Under a hatch in the cart's deck stand lead-acid cells, and the gas they give off while charging must get out by itself. Please design the wall that closes each end of the hatch frame; we need 24 a year.

Heights are from the deck, on which the wall stands:
- The two side walls have their outer faces 2,000 mm apart and butt against the inside of this wall.
- The lid's underside lies at 121. Its folded edge hangs down to 99, with 36 mm of air between it and the wall.
- Free opening: at least 500 cm² in each end wall.
- The deck gets wet, so no opening below 60.

The lid weighs about 110 kg, and someone will step on its edge: take 1 kN at one spot.

Hydrogen collects right under the lid, so the openings belong as high as the wall allows. I cut nine slots of 190 × 34 mm, centred 90 mm above the deck. Each is 62 cm², which makes 559 cm² in all. They run from 73 to 107 mm: above the wet, and with their upper part behind the lid's edge, which sheds drips while the air gap lets gas pass.

At a pitch of 215 mm, bridges of 25 mm remain between slots. Above each slot is a strip 14 mm high. With 1 kN at its middle, fixed at both bridges, it sees 1,000 × 190 / 8 / 261 = 91 MPa at 8 mm thickness, which S235 bears.

The wall is a plain rectangle, 2,000 × 121 mm, laser-cut and fillet welded. It needs no fold, as no lid screw lands on it.

The part in build123d (millimetres):

```python
"""End coaming, drawn lying flat: y is the height above the deck, z the thickness."""

from build123d import *

DECK_TOP = 900
HATCH_W = 2000
LID_TOP = 1025
LID_T = 4
COAMING_T = 8
COAMING_H = LID_TOP - LID_T - DECK_TOP
GAS_SLOTS, GAS_SLOT_W, GAS_SLOT_H, GAS_SLOT_PITCH, GAS_SLOT_Z = 9, 190, 34, 215, 90  # 1,100 cm2 of vents under the lid's ends

with BuildPart() as coaming:
    Box(HATCH_W, COAMING_H, COAMING_T, align=(Align.CENTER, Align.MIN, Align.MIN))
    with BuildSketch():
        with Locations((0, GAS_SLOT_Z)), GridLocations(GAS_SLOT_PITCH, 0, GAS_SLOTS, 1):
            SlotOverall(GAS_SLOT_W, GAS_SLOT_H)
    extrude(amount=COAMING_T, mode=Mode.SUBTRACT)

result = coaming.part
```
